- One of two ears that carry the hinge pin of a steriliser's heavy lid.
- Datum: the pin's axis, which lies 246 mm from the vessel's axis. Outward is positive.
- It is joined to the side of a 304 flange, 446 mm in diameter, whose faces lie 48 and 22 mm below the pin.
- Pin: 12 mm in diameter. It must turn freely after the ears are joined to the flange.
- The ear's inner face stands 24.5 mm from the hinge's middle. A clip on the pin leaves 8.5 mm from there.
- The lid's rim swings past, 23 mm from the pin; stay inside that above the flange.
- Load: 600 N outward at the pin, when someone leans on the open lid.
- Wet steam and ethanol. 1,200 a year.

The clip leaves 8.5 mm, so I use 8 mm plate and keep 0.5 mm of play. It is 304, like the flange that it is welded to. The outline is laser-cut, and the pin's hole is drilled for a true bore.

The foot covers the flange's full 26 mm of height, which gives the longest weld. Above the flange the ear narrows to 28 mm, 14 mm each side of the pin, so the lid's rim clears it. The weld sees the most bending, as its middle lies 35 mm below the pin: 600 × 35 / (8 × 26² / 6) = 23 MPa.

The hole is 12.3 mm. The extra 0.3 mm lets one pin pass two ears that have moved a little in welding. The top corners and the lower outer corner are rounded to 13 mm, as hands and cloths pass here.

The model, in OpenSCAD:

```openscad
// Fixed ear.

$fn = 96;

RING_R = 223;
FLANGE_Z = 860;
FLANGE_H = 26;
PIN_PLAY = 0.3;
HINGE_R = 246;
HINGE_Z = 908;
HINGE_PIN = 12;
EAR_T = 8;
EAR_R = 14;
FIXED_EAR_Y = 24.5;
eps = 0.01;

// How far the flange's side lies from the vessel's axis, y beside a radius.
function ring_x(y) = sqrt(pow(RING_R, 2) - pow(y, 2));

// Points of a quarter circle, counterclockwise from the angle start.
function quarter(centre, r, start) =
    let (steps = $fn / 4)
    [for (i = [0 : steps])
        let (a = start + 90 * i / steps)
        centre + r * [cos(a), sin(a)]];

root = ring_x(FIXED_EAR_Y) - HINGE_R;
low = FLANGE_Z - HINGE_Z;
corner_r = EAR_R - 1;

module outline() {
    polygon(concat(
        [[root, low]],
        quarter([EAR_R - corner_r, low + corner_r], corner_r, -90),
        quarter([EAR_R - corner_r, EAR_R - corner_r], corner_r, 0),
        quarter([-EAR_R + corner_r, EAR_R - corner_r], corner_r, 90),
        [[-EAR_R, low + FLANGE_H + 4], [root, low + FLANGE_H]]
    ));
}

module ear() {
    difference() {
        linear_extrude(height = EAR_T, center = true)
            outline();
        cylinder(h = EAR_T + 2 * eps, d = HINGE_PIN + PIN_PLAY, center = true);
    }
}

ear();
```
